A toy spider needs its velvety back, which closes the body from above and locks in the legs and face. With z up from the floor and y tailward from mid-body, it sits on a lower shell 39.2 mm wide, with the seam at z 12 at the head and 16 at the tail, a 0.5 × 0.6 lip, and 1.7 × 7 screws at (±4.6, −22) and (0, 21.7) whose heads seat 1.2 below the seam; four hips a side, about 4 mm thick, leave through (±15.5, −15.7, 15.6), (±17.8, −10, 15.9), (±21.6, −0.4, 16.7) and (±22.6, 9.3, 17). They grow from a bar on each side that fills the gap between the shells, z 12 to 16, from y −17.4 to 14.4; its flange stands 1.2 higher, 0.2 behind the back's wall, so that no leg pulls out. It also takes a face plug with a 2.6 mm neck at y −25.3, a raised mark with 1.6 mm pegs at y 7.5 and 13, holds down a switch (top z 10.7, y −17.3, outer pins at x ±2.5) and shuts in a nut at y 16.7 (top z 15.3); height limit 45, a million a year.

The back has to look like a full, furry abdomen and also close on six neighbours in one downward move. It is ABS, injection moulded and drawn straight up, then flocked with nylon on a sprayed adhesive. The mark's seat, the face's seat, the rim and the hip arches are masked.

The domes carry little, so they are 1.0 mm thick. Under the mark the wall is 1.2, which leaves about 0.9 beneath its 0.3 mm recess.

Three 3.6 mm bosses with 1.35 mm pilots reach up to the dome. A screw reaches 5.8 mm into its boss, so after the lead-in and its point about 4 mm of full thread hold. Eight notches in the rim, 4.7 mm wide, arch over the hips. A flared notch at the front slides down over the face's neck.

Two props press on the switch and are hollowed to stay 1.4 mm from the outer pins' centres. A rib ending at z 16 lets the nut rise only 0.7 mm.

The model, in FreeCAD:

```python
"""Upper shell."""

import math
import FreeCAD as App
import Part
from FreeCAD import Vector

WALL, DOME_WALL = 1.2, 1.0  # the domes carry little, and are thinner
RIB = 1.0
DRAFT, FINE_DRAFT = 1, 0.7  # on walls; on ribs and bosses
PLAY = 0.1
LEAD_IN = 0.3
BELLY = 6
FLOOR = BELLY + WALL
LOW_SEAM = 12  # round the head, and under the leg slots
HIGH_SEAM = 16  # round the tail, and over the leg slots
SLOT_FRONT, SLOT_BACK = -17.5, 14.5
UPPER_RIM = [(SLOT_FRONT - 0.2, LOW_SEAM), (SLOT_FRONT, HIGH_SEAM)]  # (y, z) where this shell's rim steps from one seam to the other
ABDOMEN = (-16.7, 25.3, 19.6)
THORAX = (-27.6, -7, 12.3)
ABDOMEN_DOME = (ABDOMEN, HIGH_SEAM, (0, 2.5, 1.5), 37.6, (1.8, 2.5, 2.5))
THORAX_DOME = (THORAX, LOW_SEAM, (-16, -13, 1.5), 24.2, (2.1, 2.4, 2.5))
NECK_MID = 15.5
NECK_ROWS = [(-19, 11.2, 23.2), (-17, 11.7, 24.1), (-15, 11.9, 25.1), (-13, 12.1, 27), (-11, 12.9, 29.4), (-9, 13.8, 31)]  # the blend between the domes: y, half width, top
LIP_WIDE, LIP_HIGH = 0.5, 0.6
MARK = [(0, 2.9, 1), (3.6, 6.3, 8), (9.3, 8.7, 1.2), (7.5, 12, 5), (3.4, 15, 1), (6, 17.2, 4), (7.2, 19.9, 1), (2.8, 21.2, 6), (0, 23.2, 1)]
MARK_SUNK = 0.3
MARK_PEGS = [(0, 7.5), (0, 13)]
PEG, MARK_PAD = 1.6, 0.8
FACE_Y = -25.3
PLUG_NECK = 2.6
PLUG_HIGH = 4.5
PLUG_LEAD_IN = 0.5
LEGS = [
    [(9.7, -14.5, 14), (15.5, -15.7, 15.6), (29.4, -25.6, 26.4), (32.6, -30, 26.5), (44.5, -50.9, 24.6), (49.8, -67.2, 12.5), (52, -76, 4.3)],
    [(12.9, -8.2, 14), (17.8, -10, 15.9), (32.8, -14.1, 21.7), (38.4, -18.7, 20.6), (53.7, -34.8, 15.7), (57, -46.8, 11.1), (54.5, -53.6, 7.4)],
    [(17, -0.6, 14), (21.6, -0.4, 16.7), (34, 4.6, 22.3), (39, 8, 22.2), (51, 22.8, 18.1), (54.6, 34.7, 12.8), (54.5, 40.2, 9.2)],
    [(17.1, 7.6, 14), (22.6, 9.3, 17), (27.8, 18.3, 25.4), (29.3, 26.3, 25), (31.2, 51.4, 17.2), (24.9, 60.8, 13.3), (18.2, 67.5, 8.9)],
]
ARCH = 4.7  # the width of the notch over each hip
SWITCH_Y = -17.3
SWITCH_L, SWITCH_W, SWITCH_H = 8.5, 3.7, 3.5
SWITCH_PIN_PITCH = 2.5
PROP_X, PROP_SIZE, SOLDER_ROOM = 4, (1.6, 3.2), 1.4  # each prop keeps this far from the outer pin's middle
DOOR_SCREW_Y = 16.7
SCREW_L = 7
BOSS = 3.6
PILOT = 1.35
CLEAR = 1.9
SHELL_SCREWS = [(4.6, -22, LOW_SEAM), (-4.6, -22, LOW_SEAM), (0, 21.7, HIGH_SEAM)]  # where each boss meets its well
BOSS_REACH = 18  # enough to meet the dome
NUT_RIB_OUT = 1.4  # past the screw's axis: the rib bears on both sides of the nut's hole, and keeps the nut square
FAR = 50


def ellipse(centre, a, b):
    """A closed wire from its centre and its two half axes; it starts on the longer one."""
    if b.Length > a.Length:
        a, b = b, a * -1
    return Part.Wire([Part.Ellipse(centre + a, centre + b, centre).toShape()])


def oval(size, inset=0.0, z=0.0):
    front, back, half = size
    return ellipse(Vector(0, (front + back) / 2, z), Vector(0, (back - front) / 2 - inset, 0), Vector(inset - half, 0, 0))


def lobe(rim, rim_z, crown, crown_z, fullness, inset=0.0):
    """A dome or bowl, lofted through ovals from its rim to its flat crown. inset gives the same form that far inside."""
    rim = (rim[0] + inset, rim[1] - inset, rim[2] - inset)
    crown = (crown[0] + inset / 3, crown[1] - inset / 3, crown[2] - inset / 3)
    rise = crown_z - rim_z - math.copysign(1, crown_z - rim_z) * inset
    last, sections = math.radians(84), []
    for step in range(13):
        high = math.sin(last * step / 12)
        share = high / math.sin(last)
        round_off = [1 - (1 - high ** n) ** (1 / n) for n in fullness]
        whole = [1 - (1 - math.sin(last) ** n) ** (1 / n) for n in fullness]
        size = [a + (b - a) * (0.96 * part / full + 0.04 * share) for a, b, part, full in zip(rim, crown, round_off, whole)]  # the straight share gives the rim its draft
        sections.append(oval(size, z=rim_z + rise * share))
    return Part.makeLoft(sections, True, False, False, 8)


def sideways(outline, half=FAR):
    """A prism across the body from an outline of (y, z)."""
    points = [Vector(-half, y, z) for y, z in outline]
    return Part.Face(Part.makePolygon(points + points[:1])).extrude(Vector(2 * half, 0, 0))


def behind_face(inset, widest):
    """All that lies behind the shells' front walls, which lean back from the height `widest`."""
    y, lean = FACE_Y + inset, FAR * math.tan(math.radians(DRAFT))
    return sideways([(y + lean, widest - FAR), (y, widest), (y + lean, widest + FAR), (FAR, widest + FAR), (FAR, widest - FAR)])


def under_rim(rim):
    return sideways([(-FAR, LOW_SEAM), *rim, (FAR, HIGH_SEAM), (FAR, -FAR), (-FAR, -FAR)])


def abdomen(inset=0.0):
    return lobe(*ABDOMEN_DOME, inset)


def neck(inset=0.0):
    """The blend between the domes, lofted along the body."""
    sections = []
    for y, half, top in NECK_ROWS:
        centre = Vector(0, y + inset / 2, NECK_MID)
        sections.append(ellipse(centre, Vector(0, 0, -(top - NECK_MID - inset)), Vector(inset - half, 0, 0)))
    return Part.makeLoft(sections, True, False, False, 8)


def back(inset=0.0):
    """The two domes and their blend as one solid."""
    thorax = lobe(*THORAX_DOME, inset).common(behind_face(inset, LOW_SEAM - 1))
    return abdomen(inset).fuse(thorax).fuse(neck(inset))


def lip(play=0.0):
    """The tongue on the lower shell's rim, at the head and at the tail; with play, its rebate."""
    outside, inside = WALL - LIP_WIDE - 0.05 - play, WALL - 0.05 + 4 * play
    stretches = [(THORAX, LOW_SEAM, FACE_Y + WALL + 0.3, SLOT_FRONT - 1), (ABDOMEN, HIGH_SEAM, SLOT_BACK + 1, FAR)]
    high = LIP_HIGH + 2 * play
    tongues = []
    for size, z, start, end in stretches:
        outer = Part.Face(oval(size, outside, z - play)).extrude(Vector(0, 0, high))
        inner = Part.Face(oval(size, inside, z - play)).extrude(Vector(0, 0, high))
        stretch = Part.makeBox(FAR, end - start + 2 * play, high + 2, Vector(-FAR / 2, start - play, z - play - 1))
        tongues.append(outer.cut(inner).common(stretch))
    return tongues


def post(d, high, at, way):
    """A round post of diameter d at its free end `at`, which grows by its draft toward its root, up (1) or down (-1)."""
    return Part.makeCone(d / 2, d / 2 + high * math.tan(math.radians(FINE_DRAFT)), high, Vector(*at), Vector(0, 0, way))


def rib(x, y, wide, long, z, high):
    """An upright rib, centred on (x, y) at its free end z, which grows by its draft toward its root."""
    sections = []
    for up in (0, high):
        grow = up * math.tan(math.radians(FINE_DRAFT))
        a, b = wide / 2 + grow, long / 2 + grow
        sections.append(Part.makePolygon([Vector(x + i * a, y + j * b, z + up) for i, j in [(-1, -1), (1, -1), (1, 1), (-1, 1), (-1, -1)]]))
    return Part.makeLoft(sections, True, True)


def switch_prop():
    """The prop on the +x side, hollowed round the outer pin's solder joint."""
    sections = []
    for up in (0, BOSS_REACH):
        grow = up * math.tan(math.radians(FINE_DRAFT))
        z = FLOOR + SWITCH_H + up
        near, far = PROP_X - PROP_SIZE[0] / 2 - grow, PROP_X + PROP_SIZE[0] / 2 + grow
        half, room = PROP_SIZE[1] / 2 + grow, SOLDER_ROOM - grow
        hollow = math.sqrt(room ** 2 - (near - SWITCH_PIN_PITCH) ** 2)
        outline = [(near, hollow), (near, half), (far, half), (far, -half), (near, -half), (near, -hollow)]
        points = [Vector(x, SWITCH_Y + y, z) for x, y in outline]
        arc = Part.Arc(points[-1], Vector(SWITCH_PIN_PITCH + room, SWITCH_Y, z), points[0])
        sections.append(Part.Wire(Part.makePolygon(points).Edges + [arc.toShape()]))
    return Part.makeLoft(sections, True, True)


def hip_arches():
    """The eight notches in the upper shell's rim."""
    arches = []
    for root, hip, *_ in LEGS:
        way = Vector(*hip) - Vector(*root)
        length = way.Length
        way.normalize()
        across = Vector(0, 0, 1).cross(way).normalize()
        up = way.cross(across)
        top = Vector(*root) - way * 0.5
        low = top - up * ARCH
        side, rise = across * (ARCH / 2), up * (ARCH / 2)
        slot = Part.Wire([
            Part.Arc(top + side, top + rise, top - side).toShape(),
            Part.LineSegment(top - side, low - side).toShape(),
            Part.Arc(low - side, low - rise, low + side).toShape(),
            Part.LineSegment(low + side, top + side).toShape(),
        ])
        arch = Part.Face(slot).extrude(way * (length + 1.5))
        arches += [arch, arch.mirror(Vector(0, 0, 0), Vector(1, 0, 0))]
    return arches


def hourglass(grow=0.0):
    """The mark's outline, as a prism through the abdomen."""
    corners = MARK + [(-x, y, r) for x, y, r in MARK[-2:0:-1]]
    points = [Vector(x, y, HIGH_SEAM + 2) for x, y, _ in corners]
    arcs = []
    for i, (_, _, radius) in enumerate(corners):
        corner = points[i]
        before = (corner - points[i - 1]).normalize()
        after = (points(i + 1) if callable(points) else points[(i + 1) % len(points)]) - corner
        after.normalize()
        half_turn = before.getAngle(after) / 2
        cut_back = radius * math.tan(half_turn)
        out_before, out_after = before.cross(Vector(0, 0, 1)), after.cross(Vector(0, 0, 1))
        start = corner - before * cut_back + out_before * grow
        middle = corner + (after - before).normalize() * (radius / math.cos(half_turn) - radius) + (out_before + out_after).normalize() * grow
        end = corner + after * cut_back + out_after * grow
        arcs.append((start, middle, end))
    edges = []
    for arc, following in zip(arcs, arcs[1:] + arcs[:1]):
        edges += [Part.Arc(*arc).toShape(), Part.LineSegment(arc[2], following[0]).toShape()]
    return Part.Face(Part.Wire(edges)).extrude(Vector(0, 0, FAR))


def mark_pegs(d):
    return [Part.makeCylinder(d / 2, FAR, Vector(x, y, HIGH_SEAM + 2)) for x, y in MARK_PEGS]


def plug_notch():
    """Takes the face's neck; its mouth is flared."""
    half = (PLUG_NECK + PLAY) / 2
    edge = [(half + PLUG_LEAD_IN, LOW_SEAM - 1), (half + PLUG_LEAD_IN, LOW_SEAM), (half, LOW_SEAM + 2 * PLUG_LEAD_IN), (half, LOW_SEAM + PLUG_HIGH)]
    outline = [Vector(x, FACE_Y - 0.5, z) for x, z in edge + [(-x, z) for x, z in reversed(edge)]]
    return Part.Face(Part.makePolygon(outline + outline[:1])).extrude(Vector(0, WALL + 1, 0))


def make_upper_shell():
    fittings = []
    for x, y, z in SHELL_SCREWS:
        fittings.append(post(BOSS, BOSS_REACH, (x, y, z), 1))
        fittings.append(rib(x, y + math.copysign(3, y), RIB, 4, z + 1, BOSS_REACH - 4))  # ties the boss to the wall
    # a rib on the tail boss shuts in the door's nut
    start, end = DOOR_SCREW_Y - NUT_RIB_OUT, SHELL_SCREWS[-1][1]
    fittings.append(rib(0, (start + end) / 2, WALL, end - start, HIGH_SEAM, BOSS_REACH))
    # two props hold the switch down, hollowed round its solder joints
    prop = switch_prop()
    fittings += [prop, prop.mirror(Vector(0, 0, 0), Vector(1, 0, 0))]
    room = back(WALL / 2).fuse(Part.makeBox(2 * SWITCH_L, SWITCH_W, 3, Vector(-SWITCH_L, SWITCH_Y - SWITCH_W / 2, LOW_SEAM - 2)))
    fittings = fittings[0].multiFuse(fittings[1:]).removeSplitter().common(room)

    under_mark = hourglass(MARK_PAD).cut(abdomen(WALL))  # the wall steps in under the mark's seat
    shell = back().cut(back(DOME_WALL).common(behind_face(WALL, LOW_SEAM - 1)).cut(under_mark))
    cutters = [under_rim(UPPER_RIM), *hip_arches(), *lip(PLAY), plug_notch()]
    cutters += [hourglass(PLAY).cut(abdomen(MARK_SUNK)), *mark_pegs(PEG + 2 * PLAY)]
    for cutter in cutters:
        shell = shell.cut(cutter)
    shell = shell.fuse(fittings)
    for x, y, z in SHELL_SCREWS:
        shell = shell.cut(Part.makeCylinder(PILOT / 2, SCREW_L, Vector(x, y, z)))
        shell = shell.cut(Part.makeCone(CLEAR / 2, PILOT / 2, LEAD_IN, Vector(x, y, z)))
    return shell.removeSplitter()


result = make_upper_shell()
Part.show(result)
```
